- Coloured ring between a robot tower's spine (top at z = 774) and its cap (underside at z = 781). It also stops the lift's counterweight.
- Datum: the tower's axis; x right, y rear. Covers below and cap above end at x = -100 and 60, y = 70 and radius 174.
- The cap's M5 screws pass at (46, 83), (-45.5, 79), (-45.5, 150) and (24, 163), the last under a 15 mm boss.
- A steel bar lies within x = -52 to 53, y = 74 to 91, z = 776 to 781. A 12 mm buffer hangs from it at (-24.5, 85.5).
- A rubber keeper for the rail is stuck on from below at (0, 79.5).
- Passing through: the belt's idler (x = -47 to -16, y = 88 to 124) and the weight's top plates (x = -33 to 47, y = 108 to 153), which are notched 16 mm wide round (21, 150.5).
- There a buffer strikes from below: 2.6 kg at 0.75 m/s, stopped in about 3.5 mm. 200 yearly.

Most of this ring is colour and clearance; one small tongue does work. It is cast in dyed polyurethane and left unpainted, so the buffer's blows have no paint to chip.

The tongue is 13 mm wide and reaches into the plates' notch with 1.5 mm to spare on each side. The weight brings 0.5 x 2.6 x 0.75² = 0.73 J. Over 3.5 mm that is 210 N on average and about 420 N at the peak. The cap's boss backs the band 5 mm behind the blow: 420 x 5 / (13 x 7² / 6) = 20 MPa, which a rigid casting resin should bear.

The steel bar lies in a pocket with 0.4 mm of play. A 2 mm floor stays under it, to which the keeper is stuck. The carriage's buffer passes a 14 mm hole, so its blow goes into the bar and not into resin.

The openings for idler and plates run into one. The outer edge stands 1 mm proud of covers and cap and is rounded by 1.5 mm.

The model, in build123d:

```python
"""Band."""

from math import cos, pi, radians, sin
from typing import NamedTuple
from build123d import *

BASE_TURN = -11.5
SEAT_Z = 17
SOCKET_ANGLE, SOCKET_R, SOCKET_Z = 45, 172, 15
MAIN_H = 15
POST_Z = 6
STEM_Z = 31
RING_TOP = 33
RING_PINS = [(18, 0), (-18, 0)]
TABLE_TOP = 38
STEP_Z = 44
TOWER_Y = 70
TOWER_R = 174
TOWER_TOP = 774
COVER_EDGE = 5
BLUE_SIDE = [(136, STEP_Z), (83, 400), (60, TOWER_TOP)]
GREY_SIDE = [(-95, STEP_Z), (-109, 450), (-100, TOWER_TOP)]
BAND_H = 7
CAP_TOP = 797
SPINE_LEFT = -41
SPINE_RIGHT = 55
SPINE_WALL = 5
WEB_Y = 100
PORTS = [(46, 83), (-45.5, 79), (-45.5, 150), (24, 163)]  # screw ports
RAIL_HOLES = [754 - 60 * k for k in range(12)]
BLOCK_Y = 72
BLOCK_Z = 160.5
STOP = (-24.5, 85.5)
BUFFER_D = 12
STOP_BAR_Z = 776
SENSOR_X, SENSOR_Z = 21, 759
BELT_X, BELT_Y, DRIVE_Z, IDLER_Z, CLAMP_Z = -23.5, 106, 66, 771, 176  # lift belt
CLAMP_T = 4.6
CLAMP_RISE = 8.5
WEIGHT_X = 7
WEIGHT_Y = 132.5
WEIGHT_Z = 652.5
WEIGHT_W = 80
WEIGHT_L = 80
SHOE_T = 3
TRIMS = 4
TRIM_T = 3
TRIM_Y = (-24.5, 20.5)
BUFFER_X = 14
BUFFER_Y = 18
FEED_Y = 91
FEED_Z = 440
LUG_X = 22.5
PITCH = 3
BELT_T = 1.3
DRIVE_TEETH = 24
TOWER_MOTOR = (82, 98)
ELBOW_MOTOR = (0, 200)
WRIST_MOTOR = (6, 113)
MOTOR_PLATE_T = 3
UPPER_ARM, FOREARM, ELBOW_Z, WRIST_Z, GRIPPER_Z = 218, 204, 175, 122.5, 106
ELBOW_POSE, WRIST_POSE = 172, 22
DECK_Z = 9
DECK_T = 2
SHAFT_TOP = -2
ARM_Z = -7
BELLY_Z = -11
FORE_Z = -3
FORE_BELLY_Z = -6.5
FLANGE_Z = -24.5
SHELL_FLAT = ELBOW_Z + FLANGE_Z - WRIST_Z - 0.3
HUB_Z = WRIST_Z + DECK_Z - ELBOW_Z
FRAME_TOP = -5
FRAME_Z = -9
CHEEK_X = 50.5
BOSS_Z = -26
GUIDE_Y = 62.5
SCREW_Y = 64
SCREW_Z = -27.9
GEAR_M = 0.5
GEAR_TEETH = 32
MOTOR_TEETH = 26
GEAR_RISE = 16
GEAR_SPAN = GEAR_M * (GEAR_TEETH + MOTOR_TEETH) / 2
SLIDER_X = 18
SLIDER_Z = -19
SLIDER_H = 13.5
SLIDER_REACH = 29.5
ROOT_Y = 78.5
ROOT_Z = -34
FINGER_T = 6
UP, DOWN, LEFT, RIGHT, FRONT, BACK = Rot(0, 0, 0), Rot(180, 0, 0), Rot(0, -90, 0), Rot(0, 90, 0), Rot(90, 0, 0), Rot(-90, 0, 0)
BASE = Rot(0, 0, BASE_TURN)
SOCKET = Rot(0, 0, SOCKET_ANGLE) * Location(Plane((SOCKET_R, 0, SOCKET_Z), (0, 1, 0), (1, 0, 0)))
TOWER_DRIVE = Pos(*TOWER_MOTOR, TABLE_TOP) * Rot(0, 180, 0)
MOTOR_PLATE = Pos(*TOWER_MOTOR, TABLE_TOP - MOTOR_PLATE_T)
LIFT_DRIVE = Pos(SPINE_LEFT, BELT_Y, DRIVE_Z) * RIGHT
IDLER = Pos(SPINE_LEFT, BELT_Y, IDLER_Z) * LEFT
WEIGHT = Pos(WEIGHT_X, WEIGHT_Y, WEIGHT_Z)
CONTROLLER = Location(Plane((SPINE_RIGHT + 6, 116, 250), (0, 1, 0), (1, 0, 0)))
ARM = Pos(0, -UPPER_ARM, ELBOW_Z)
ELBOW = ARM * Rot(0, 0, ELBOW_POSE)
FORE = ELBOW * Pos(0, -FOREARM, WRIST_Z - ELBOW_Z)
WRIST = FORE * Rot(0, 0, WRIST_POSE)
GRIPPER = WRIST * Pos(0, 0, GRIPPER_Z - WRIST_Z)
ELBOW_DRIVE, WRIST_DRIVE = (Pos(*at, DECK_Z + DECK_T) * Rot(0, 180, 0) for at in (ELBOW_MOTOR, WRIST_MOTOR))
GRIP_DRIVE = Pos(CHEEK_X, SCREW_Y + GEAR_SPAN * cos(radians(GEAR_RISE)), SCREW_Z + GEAR_SPAN * sin(radians(GEAR_RISE))) * RIGHT
GRIP_BOARD = Pos(0, 25, -12) * Rot(0, 180, 0)
BRACKETS = [Pos(SPINE_RIGHT - SPINE_WALL, FEED_Y + 2.5, FEED_Z - 30) * LEFT, Pos(LUG_X, FEED_Y + 2.5, ELBOW_Z - 6) * RIGHT * Rot(0, 0, 180)]
JAWS = [Pos(s * SLIDER_X, 0, 0) for s in (1, -1)]
ROOTS = [Pos(s * SLIDER_REACH, ROOT_Y, ROOT_Z) * way for s, way in ((1, RIGHT), (-1, LEFT))]
ADD, CUT, KEEP = Mode.ADD, Mode.SUBTRACT, Mode.INTERSECT
THREAD_PITCH = {1.6: 0.35, 2: 0.4, 2.5: 0.45, 3: 0.5, 4: 0.7, 5: 0.8, 6: 1}
CLEARANCE = {1.6: 1.8, 2: 2.4, 2.5: 2.9, 3: 3.4, 4: 4.5, 5: 5.5}


def polar(r, angle):
    return r * cos(radians(angle)), r * sin(radians(angle))


def around(r, n, start=0):
    return [polar(r, start + 360 * k / n) for k in range(n)]


def both_sides(*spots):
    return [(s * x, y) for x, y in spots for s in (1, -1)]


def level(spots, z, way=UP):
    return [Pos(x, y, z) * way for x, y in spots]


def tip_r(teeth):
    return teeth * PITCH / (2 * pi) - 0.38


def disc(d, z0, z1, mode=ADD):
    with Locations((0, 0, (z0 + z1) / 2)):
        Cylinder(d / 2, abs(z1 - z0), mode=mode)


def prism(face, z0, z1, mode=ADD, taper=0):
    extrude(Pos(0, 0, z0) * face, z1 - z0, (0, 0, 1), taper=taper, mode=mode)


def outline(*corners):
    """A face through corners (x, y), or (x, y, radius) where they are rounded."""
    with BuildSketch() as face:
        Polygon(*[c[:2] for c in corners], align=None)
        for x, y, r in (c for c in corners if len(c) == 3):
            fillet(face.vertices().sort_by_distance((x, y, 0))[0], r)
    return face.sketch


CLAMPS = [Pos(BELT_X, BELT_Y + s * (tip_r(DRIVE_TEETH) + BELT_T), z) * way for s, z, way in ((-1, CLAMP_Z, BACK), (1, WEIGHT_Z + CLAMP_RISE, FRONT * Rot(0, 0, 180)))]
WEIGHT_ENDS = [Pos(0, 0, WEIGHT_L / 2), Pos(0, 0, -WEIGHT_L / 2) * Rot(0, 180, 0)]
SERVO_HOLES, FLAT_HOLES, ARM_HOLES = both_sides((15.5, 15.5), (15.5, -15.5)), around(15, 3, 90), both_sides((24, 250), (24, 271))
ARM_BOSSES, FORE_BOSSES = both_sides((29, 62), (29, 150), (29, 215)), [(-14.5, 78), (31, 78), (-21, 168), (31, 168)]
HOOD_POSTS, POST_H, SHOE_HOLES = both_sides((17, 23), (46.5, 273)), 25, both_sides((25, 10))
POST_TOP = DECK_Z + DECK_T + POST_H
CONTROLLER_HOLES, GRIP_BOARD_HOLES = both_sides((25, 40), (25, -40)), both_sides((18, 0))
BOARD_T = 1.6
CAP, BUTTON, SUNK, PAN = "ISO4762", "ISO7380", "ISO10642", "ISO7045"


class Screws(NamedTuple):
    """A set of like screws. Places lie on the tapped face, z out of it; grip is what they clamp; frames carry the set into the product."""
    kind: str
    d: float
    length: float
    grip: float
    places: list
    frames: list = [UP]

    def head_d(self):
        return {CAP: 1.5 * self.d + 1, BUTTON: 1.9 * self.d, SUNK: 2.24 * self.d, PAN: {3: 5.6}.get(self.d, 2 * self.d)}[self.kind]

    def tap(self, through=0):
        pitch = THREAD_PITCH[self.d]
        depth = self.length - self.grip + 2 * pitch
        with Locations(*self.places):
            disc(self.d, -(through or depth), 0, CUT)
            if not through:
                disc(self.d - pitch, -depth - 3 * pitch, 0, CUT)

    def clear(self, recess=0):
        with Locations(*self.places):
            disc(CLEARANCE[self.d], 0, self.grip, CUT)
            if self.kind == SUNK:
                with Locations((0, 0, self.grip - self.head_d() / 4)):
                    Cone(0, self.head_d() / 2, self.head_d() / 2, mode=CUT)
            if recess:
                disc(self.head_d() if self.kind == SUNK else round(2 * self.head_d() + 1.4) / 2, self.grip, self.grip + recess, CUT)


FINGERS = [GRIPPER * jaw * root for jaw, root in zip(JAWS, ROOTS)]
SCREWS = {
    "Post screw": Screws(CAP, 3, 10, 2.5, level(around(6, 2), POST_Z, DOWN), [BASE]),
    "Nest screw": Screws(CAP, 3, 30, STEM_Z - POST_Z, level(around(6, 2, 90), STEM_Z, DOWN), [BASE]),
    "Inner ring screw": Screws(CAP, 5, 20, 11, level(around(32.5, 8, 22.5), SEAT_Z, DOWN), [BASE]),
    "Outer ring screw": Screws(CAP, 5, 12, 3.3, level(around(52.5, 8, 22.5), SEAT_Z + MAIN_H)),
    "Base wheel screw": Screws(CAP, 4, 12, 5.5, level(around(75, 4), SEAT_Z), [BASE]),
    "Slip ring screw": Screws(CAP, 3, 6, 0, level(RING_PINS, RING_TOP)),  # their heads stand free in holes of the turntable, so the housing floats
    "Socket plate screw": Screws(BUTTON, 3, 8, 1.5, level(both_sides((26.5, 0)), 0), [BASE * SOCKET]),
    "Spine screw": Screws(CAP, 5, 20, 8.5, level(PORTS, STEP_Z, DOWN)),
    "Cap screw": Screws(CAP, 5, 20, BAND_H + 3, level(PORTS, TOWER_TOP)),
    "Rail screw": Screws(CAP, 4, 14, 9.7, [Pos(0, WEB_Y, z) * FRONT for z in RAIL_HOLES[:9:2] + RAIL_HOLES[-1:]]),
    "Tower motor screw": Screws(SUNK, 3, 6, MOTOR_PLATE_T, level(SERVO_HOLES, 0), [TOWER_DRIVE]),
    "Motor plate screw": Screws(BUTTON, 4, 8, MOTOR_PLATE_T, level([(28, -14), (28, 11)], 0), [MOTOR_PLATE]),
    "Sensor screw": Screws(BUTTON, 3, 8, 4, [Pos(SENSOR_X, WEB_Y, SENSOR_Z) * FRONT]),
    "Lift motor screw": Screws(BUTTON, 3, 8, SPINE_WALL, level(SERVO_HOLES, 0), [LIFT_DRIVE]),
    "Idler screw": Screws(BUTTON, 5, 10, 3, [UP], [IDLER]),
    "Idler plate screw": Screws(BUTTON, 4, 8, 3, level([(-24, 11), (-24, -11)], 0), [IDLER]),
    "Clamp screw": Screws(SUNK, 3, 10, CLAMP_T, level([(-7.5, y) for y in (-12, 0, 12)], 0), CLAMPS),
    "Trim screw": Screws(BUTTON, 3, 20, SHOE_T + TRIMS * TRIM_T, level(SHOE_HOLES, 0), [WEIGHT * WEIGHT_ENDS[0]]),
    "Shoe screw": Screws(SUNK, 3, 8, SHOE_T, level(SHOE_HOLES, 0), [WEIGHT * WEIGHT_ENDS[1]]),
    "Bracket screw": Screws(SUNK, 3, 6, 3, [UP], BRACKETS),
    "Controller screw": Screws(BUTTON, 3, 12, 6 + BOARD_T, level(CONTROLLER_HOLES, -6), [CONTROLLER]),
    "Blue lower screw": Screws(CAP, 4, 55, 51, [Pos(SPINE_RIGHT, 97, 183) * RIGHT]),
    "Blue upper screw": Screws(CAP, 4, 10, 5, [Pos(SPINE_RIGHT, 97, 618) * RIGHT]),
    "Grey cover screw": Screws(CAP, 4, 60, 55, [Pos(SPINE_LEFT, 97, z) * LEFT for z in (218, 658)]),
    "Block screw": Screws(CAP, 4, 10, 5.5, [Pos(x, BLOCK_Y, BLOCK_Z + z) * FRONT for x, z in both_sides((13, 13), (13, -13))]),
    "Arm screw": Screws(CAP, 4, 14, 4, level(ARM_HOLES, ARM_Z), [ARM]),
    "Arm deck screw": Screws(BUTTON, 3, 8, DECK_T, level(ARM_BOSSES, DECK_Z), [ARM]),
    "Belly screw": Screws(SUNK, 3, 10, ARM_Z - BELLY_Z, level(ARM_BOSSES[2:], ARM_Z, DOWN), [ARM]),
    "Hood post screw": Screws(SUNK, 3, 6, DECK_T, level(HOOD_POSTS, DECK_Z + DECK_T, DOWN), [ARM]),
    "Hood screw": Screws(BUTTON, 3, 16, 11, level(HOOD_POSTS, POST_TOP), [ARM]),
    "Flat motor screw": Screws(BUTTON, 3, 6, DECK_T, level(FLAT_HOLES, 0), [ARM * ELBOW_DRIVE, FORE * WRIST_DRIVE]),
    "Wheel screw": Screws(SUNK, 3, 10, 5, level(around(9.7, 3, 90), SHAFT_TOP), [ELBOW, WRIST]),
    "Capsule screw": Screws(BUTTON, 3, 6, 2, level(around(9.5, 3, 30), 3), [ELBOW, WRIST]),
    "Hub screw": Screws(CAP, 4, 16, 7.5, level(around(14, 4, 45), HUB_Z, DOWN), [ELBOW]),
    "Forearm deck screw": Screws(BUTTON, 3, 8, DECK_T, level(FORE_BOSSES, DECK_Z), [FORE]),
    "Forearm belly screw": Screws(SUNK, 3, 8, FORE_Z - FORE_BELLY_Z, level(FORE_BOSSES, FORE_Z, DOWN), [FORE]),
    "Shell screw": Screws(SUNK, 3, 25, SHELL_FLAT - DECK_Z, level([(x, FOREARM + y) for x, y in around(28, 3, 90)], DECK_Z), [FORE]),
    "Gripper screw": Screws(BUTTON, 3, 10, FRAME_TOP - FRAME_Z, level(around(9.5, 3, 30), FRAME_TOP, DOWN), [GRIPPER]),
    "Lid screw": Screws(BUTTON, 3, 6, 2.5, level(both_sides((14, 47)), FRAME_TOP), [GRIPPER]),
    "Collar screw": Screws(SUNK, 3, 8, -FRAME_TOP - 0.3, level(both_sides((17, -11)), FRAME_TOP), [GRIPPER]),
    "Housing screw": Screws(SUNK, 3, 12, 6, level([*both_sides((21, 46)), (0, -16.5)], BOSS_Z, DOWN), [GRIPPER]),
    "Grip board screw": Screws(BUTTON, 3, 6, BOARD_T, level(GRIP_BOARD_HOLES, 0), [GRIPPER * GRIP_BOARD]),
    "Grip rail screw": Screws(CAP, 3, 8, 3, level([(x, GUIDE_Y) for x in (-40, 0, 40)], FRAME_Z, DOWN), [GRIPPER]),
    "Slider screw": Screws(CAP, 3, 16, SLIDER_H, level(both_sides((5, GUIDE_Y - 7.5), (5, GUIDE_Y + 7.5)), SLIDER_Z, DOWN), [GRIPPER * j for j in JAWS]),
    "Grip motor screw": Screws(PAN, 1.6, 3, 1.4, level(both_sides((4.5, 0)), 0), [GRIPPER * GRIP_DRIVE]),
    "Camera screw": Screws(SUNK, 2, 8, FRAME_TOP - FRAME_Z, level(both_sides((7, 83)), FRAME_Z), [GRIPPER]),
    "Finger screw": Screws(CAP, 3, 12, FINGER_T, [UP], FINGERS),
}


def buffer_bay(width):
    """Round a buffer of the weight at the origin, and on past the weight's back."""
    with BuildSketch() as face:
        SlotCenterPoint((0, BUFFER_D / 2), (0, 0), width)
    return face.sketch


def tower_plan(grow=0):
    with BuildSketch() as face:
        Circle(TOWER_R + grow)
        x0, x1, y = GREY_SIDE[-1][0] - grow, BLUE_SIDE[-1][0] + grow, TOWER_Y - grow
        add(outline((x0, y), (x1, y), (x1, 200), (x0, 200)), mode=KEEP)
        fillet(face.vertices(), COVER_EDGE + grow)
    return face.sketch


def stop_bar_plan(grow=0):
    left, right, front, back = -52 - grow, 53 + grow, 74 - grow, 91 + grow
    return outline((left, front, 2), (right, front, 2), (right, back, 2), (-35, back, 2), (-39, back - 5, 2), (left, back - 5, 2))


with BuildPart() as band:
    prism(tower_plan(1), TOWER_TOP, TOWER_TOP + BAND_H)
    fillet(band.edges().filter_by(Plane.XY), 1.5)
    with BuildSketch(Plane.XY.offset(TOWER_TOP)) as window:  # the trim plates rise through it; a tongue beside the cap's rear screw meets the weight's buffer
        with Locations((WEIGHT_X, WEIGHT_Y + sum(TRIM_Y) / 2)):
            RectangleRounded(WEIGHT_W + 4, TRIM_Y[1] - TRIM_Y[0] + 4, 3)
        tongue = (WEIGHT_X + BUFFER_X, WEIGHT_Y + BUFFER_Y, 0)
        add(Pos(tongue) * buffer_bay(BUFFER_D + 1), mode=CUT)
        fillet(window.vertices().group_by(Axis.Y)[-1].sort_by_distance(tongue)[:2], 1.5)
    extrude(amount=BAND_H, mode=CUT)
    prism(outline((-48, 87, 2), (-15, 87, 2), (-15, 125), (-48, 125, 2)), TOWER_TOP, CAP_TOP, CUT)  # for the idler
    prism(stop_bar_plan(0.4), STOP_BAR_Z, CAP_TOP, CUT)
    with Locations(STOP):
        disc(BUFFER_D + 2, TOWER_TOP, CAP_TOP, CUT)
    SCREWS["Cap screw"].clear()

result = band.part
```
